Customers read a lit menu above a kiosk's window, looking up at it. This piece is the front of the light box, with its top and underside.

Datum: the front surface of the box's upright back plate, at its lower edge.

1. The back plate is 341.5 mm high.
2. Two end cheeks stand with their inner faces 1,442.5 mm apart. They are 100 mm deep at the top and 20 mm at the bottom, with a straight sloping front edge, and the piece follows their outline.
3. A 3 mm acrylic diffuser, 1,399.5 × 304.7 mm, lies centred on the outside of the slope. It needs a land of at least 10 mm all round.
4. A 1,300 mm light strip on the back plate, at mid-height, must shine through freely.
5. Indoors, black, no load but its own and the diffuser's weight. 200 a year.

The cheeks set the slope: 80 mm over 341.5 mm, so the face looks down at the reader by 13°. One sheet with two folds makes top, face and underside, and leaves no seam on the two long edges.

It is 1.5 mm cold-rolled steel, cut by laser and folded, and powder coated only after the box is welded. The bends have an inner radius of one thickness. The top flange is 100 mm deep and the lower one 20 mm. Both end on the back plate, where they can be welded, and they stiffen the long face.

The window is 1,375.5 × 280.7 mm with 5 mm corner radii. That is 24 mm less than the diffuser each way, so a 12 mm land is left all round for glue. About 35 mm of steel stays above and below the window, which keeps it clear of the folds.

The model, in CadQuery:

```python
"""Menu face. It is drawn where it sits in the kiosk: x to the right, y to the back, z up from the floor.
The brief's datum, the back plate's front surface at its lower edge, lies at y = 80, z = 1462; the piece's middle is at x = -77.25."""

from math import hypot
import cadquery as cq

HALF_W = 800
BODY_TOP = 1805
SKIN = 1.5
FRONT_Y = 80
PILLAR_X = 646
HEADER_Z = 1462
MENU_TOP_Y, MENU_FOOT_Y, MENU_BORDER = -20, 60, 23

FRAME_TOP = BODY_TOP - SKIN
MENU_H, MENU_X, MENU_W = FRAME_TOP - HEADER_Z, (PILLAR_X - 0.5 - HALF_W) / 2, HALF_W + PILLAR_X - 0.5
MENU_FACE = cq.Plane(
    origin=(MENU_X, (MENU_TOP_Y + MENU_FOOT_Y) / 2, HEADER_Z + MENU_H / 2),
    xDir=(1, 0, 0),
    normal=(0, -MENU_H, MENU_TOP_Y - MENU_FOOT_Y),
)

MENU_SECTION = [(FRONT_Y, FRAME_TOP), (MENU_TOP_Y, FRAME_TOP), (MENU_FOOT_Y, HEADER_Z), (FRONT_Y, HEADER_Z)]
DIFFUSER_W = MENU_W - 2 * MENU_BORDER
DIFFUSER_H = hypot(MENU_H, MENU_FOOT_Y - MENU_TOP_Y) - 2 * MENU_BORDER

# Folded sheet, open at the back and at both ends; bends have one thickness of inner radius
face = (
    cq.Workplane("YZ")
    .workplane(offset=SKIN - HALF_W)
    .polyline(MENU_SECTION)
    .close()
    .extrude(MENU_W - 2 * SKIN)
    .edges("|X and (not >Y)")
    .fillet(2 * SKIN)
    .faces(">Y or <X or >X")
    .shell(-SKIN)
)

# Window in the sloping front
window = (
    cq.Workplane(MENU_FACE)
    .placeSketch(cq.Sketch().rect(DIFFUSER_W - 24, DIFFUSER_H - 24).vertices().fillet(5))
    .extrude(2 * SKIN, both=True)
)

result = face.cut(window)
```
